Beginners fly into walls. This part keeps one propeller of a 140 g quadcopter off a flat wall, whichever outer side arrives first. Four are used on each aircraft, 400,000 a year. Datum: rotor axis, z up from the shells' joint; x points outward along the arm, mm.

- Propeller: radius 65, anticlockwise or clockwise; underside at z 24 near the tip and 21 near the hub.
- Seat: a flat deck at z 5, with 1.4 mm screws at x 7.2 and −5.
- A bearing tower, 6.2 across at its foot at z −2.6, rises through the seat and narrows evenly to 5.8 at its top, z 16.8.
- A motor cap rises from x −7.3 inboard, up to z 17.5.
- Bump: 1 m/s, 0.07 J, all on one guard in the worst case. The blades must stay clear.
- Room: within about 83 of the axis along both sides of the aircraft, which lie at 45° to the arm.
- The customer replaces it at home.

The guard works as a spring: it has to stop 0.07 J before the rim reaches the blades. I set the rim's inner face 12 mm beyond the tip, so a linear spring has to reach about 12 N by then.

Polypropylene suits that much bending, and the part is moulded in one piece. The rim is 3.8 × 1.7 mm and spans 102°, with 5.2 mm balls as blunt ends.

Three spokes, 4 mm wide and 1 mm thick, run low under the blades and curve up to the rim. Flat strips alone would be soft in height, so a 2 mm rib below makes each a T, 5 to 6 mm deep along most of its length.

They start from a cup, 6 mm high, that stands on the deck round the tower and holds both screws. I expect blade contact at 14 N or more and a lasting bend from about 7 N. Both are to be tested.

The bump sets the ribs' thickness. With ribs of 1.1 mm I would expect contact from 10 N, and 10 N after 12 mm stops only 0.06 J of the 0.07 J. Toward the aircraft's sides the room leaves no more travel, and stiffer spokes help all round. At a depth of 5.5 mm, ribs of 2 mm raise the T's second moment of area from 25 to 36 mm⁴, so the spokes are about 40% stiffer in height. That should bring contact to 14 N or more: ½ × 14 N × 12 mm is 0.084 J. At that stiffness the bump ends after about 11 mm, at 13 N. The price is about 0.9 g per guard, and perhaps a shallow sink mark along the top of each strip, which does no harm. The bump test has to confirm the stiffness.

The part in CadQuery (millimetres):

```python
"""Guard."""

import math
import cadquery as cq

DRAFT = 1.0
DECK, CAP = 5, 17.5  # heights of the guard's seat and of the motor cap
SMALL_CLEAR = 1.7
TOWER_D = 6.2
GUARD_AT, GUARD_R, GUARD_ARC = -7, 86, 102
RIM_WIDE, BALL_D = 3.8, 5.2
RIM_THICK, RIM_HIGH, SPOKE_THICK, COLLAR_THICK = 1.7, 22, 1.0, 6
SPOKES_AT, SPOKE_WIDE, SPOKE_ANGLE, SPOKE_FLARE = -9.5, 4, 44, 4
SPOKE_LEVEL = DECK + COLLAR_THICK - SPOKE_THICK / 2
SPOKE_RISE = [(20, SPOKE_LEVEL, 40), (76, 7, 16), (82, RIM_HIGH, 3)]  # corners of its middle: reach, height, radius
KEEL_THICK, KEEL_RISE = 2.0, [(20, DECK, 40), (79, 2.4, 19)]  # the rib under each spoke, and the corners of its lower edge
COLLAR_R, COLLAR_WALL = 7.1, 1.2
GUARD_SCREWS_AT = (7.2, -5)


def post(d, z0, z1, draft=DRAFT):
    """A boss or pin, d across at z0, that narrows toward z1."""
    r0, r1 = d / 2, d / 2 - abs(z1 - z0) * math.tan(math.radians(draft))
    (low, r_low), (high, r_high) = sorted([(z0, r0), (z1, r1)])
    base = cq.Vector(0, 0, low)
    if draft:
        return cq.Workplane(obj=cq.Solid.makeCone(r_low, r_high, high - low, base))
    return cq.Workplane(obj=cq.Solid.makeCylinder(r0, high - low, base))


def rising(start, corners, *ends, up=0):
    """A line of reach and height through rounded corners, from the guard's centre outward.

    It is a list of runs: one point for a straight, three for an arc. The line is offset by up.
    """
    points = [(0, start), *(corner[:2] for corner in corners), *ends]
    runs = [[(0, start + up)]]
    for (x0, z0), (x1, z1), (x2, z2), corner in zip(points, points[1:], points[2:], corners):
        a, b = math.atan2(z1 - z0, x1 - x0), math.atan2(z2 - z1, x2 - x1)
        radius = math.copysign(corner[2], b - a)  # negative where the line turns down
        back = radius * math.tan((b - a) / 2)
        x = x1 - back * math.cos(a) - radius * math.sin(a)
        z = z1 - back * math.sin(a) + radius * math.cos(a)
        runs.append([(x + (radius - up) * math.sin(s), z - (radius - up) * math.cos(s)) for s in (a, (a + b) / 2, b)])
    return runs + [[(reach, high + up)] for reach, high in ends]


def spoke_line(up=0):
    """The spokes' middle, or a line beside it."""
    return rising(SPOKE_LEVEL, SPOKE_RISE, (GUARD_R, RIM_HIGH), up=up)


def revolved(top, bottom):
    """The space between two rising lines, all around the guard's centre."""
    section = cq.Workplane(cq.Plane(origin=(GUARD_AT, 0, 0), xDir=(-1, 0, 0), normal=(0, 1, 0))).moveTo(*top[0][0])
    for run in top[1:] + [run[::-1] for run in reversed(bottom)]:
        section = section.lineTo(*run[0])
        if len(run) == 3:
            section = section.threePointArc(run[1], run[2])
    return section.close().revolve(360, (0, 0), (0, 1))


def keels():
    """The ribs that make each spoke a T, so that it holds the rim off the blades in a bump."""
    edge = rising(DECK, KEEL_RISE, (GUARD_R - 1, RIM_HIGH - 2))
    low, high = KEEL_THICK / 2, KEEL_THICK / 2 + RIM_HIGH * math.tan(math.radians(0.6))
    rib = (
        cq.Workplane("YZ", origin=(5, 0, 0))
        .polyline([(-low, 0), (low, 0), (high, RIM_HIGH + 0.5), (-high, RIM_HIGH + 0.5)])
        .close()
        .extrude(GUARD_R)
    )
    ribs = rib
    for k in (-1, 1):
        ribs = ribs.union(rib.rotate((0, 0, 0), (0, 0, 1), k * SPOKE_ANGLE))
    return ribs.translate((SPOKES_AT, 0, 0)).intersect(revolved(spoke_line(), edge))


def make_guard():
    centre, inner = ((GUARD_AT, 0, 0), (GUARD_AT, 0, 1)), GUARD_R - RIM_WIDE / 2 + 0.6
    under_plate = DECK + COLLAR_THICK - COLLAR_WALL
    tall = RIM_HIGH + 3
    end_y = GUARD_R * math.sin(math.radians(GUARD_ARC / 2))

    # The plan of the spokes, flared where they meet the rim
    band = (
        cq.Workplane("XZ", origin=(GUARD_AT, 0, 0))
        .moveTo(inner + 0.5, tall / 2)
        .rect(1, tall)
        .revolve(GUARD_ARC - 1, (0, 0), (0, 1))
        .rotate(*centre, (1 - GUARD_ARC) / 2)
    )
    guard = (
        cq.Workplane("XY", origin=(SPOKES_AT, 0, 0))
        .polarArray(4.5 + 50, -SPOKE_ANGLE, 2 * SPOKE_ANGLE, 3)
        .slot2D(100, SPOKE_WIDE)
        .extrude(tall)
        .intersect(cq.Workplane("XY", origin=(GUARD_AT, 0, 0)).circle(inner + 0.3).extrude(tall))
        .union(band)
        .edges("|Z")
        .filter(
            lambda e: abs(math.hypot(e.Center().x - GUARD_AT, e.Center().y) - inner) < 0.01
            and abs(e.Center().y) < end_y - 3
        )
        .fillet(SPOKE_FLARE)
        .union(cq.Workplane("XY").circle(COLLAR_R).extrude(tall))
        .intersect(revolved(spoke_line(SPOKE_THICK / 2), spoke_line(-SPOKE_THICK / 2)))
    )

    # The rim, with a ball at each end
    rim = (
        cq.Workplane("XZ", origin=(GUARD_AT, 0, 0))
        .moveTo(GUARD_R, RIM_HIGH)
        .slot2D(RIM_WIDE, RIM_THICK)
        .revolve(GUARD_ARC, (0, 0), (0, 1))
        .rotate(*centre, -GUARD_ARC / 2)
    )
    balls = (
        cq.Workplane("XY", origin=(GUARD_AT, 0, RIM_HIGH))
        .polarArray(GUARD_R, -GUARD_ARC / 2, GUARD_ARC, 2, rotate=False)
        .sphere(BALL_D / 2)
    )
    guard = guard.union(rim).union(balls)

    # The collar is a cup that stands on the deck, with a boss for each screw
    guard = guard.union(keels()).union(post(2 * COLLAR_R - 0.1, SPOKE_LEVEL, DECK, 2))
    guard = guard.cut(post(2 * (COLLAR_R - COLLAR_WALL), DECK, under_plate, 2))
    for x in GUARD_SCREWS_AT:
        guard = guard.union(post(SPOKE_WIDE - 0.1, SPOKE_LEVEL, DECK, 2).translate((x, 0, 0)))
    guard = guard.cut(post(TOWER_D + 0.1, CAP, under_plate, 0))
    guard = guard.cut(post(TOWER_D + 0.1, under_plate, DECK - 1, -4))
    for x in GUARD_SCREWS_AT:
        guard = guard.cut(post(SMALL_CLEAR, 0, CAP, 0).translate((x, 0, 0)))
    return guard


result = make_guard()
```
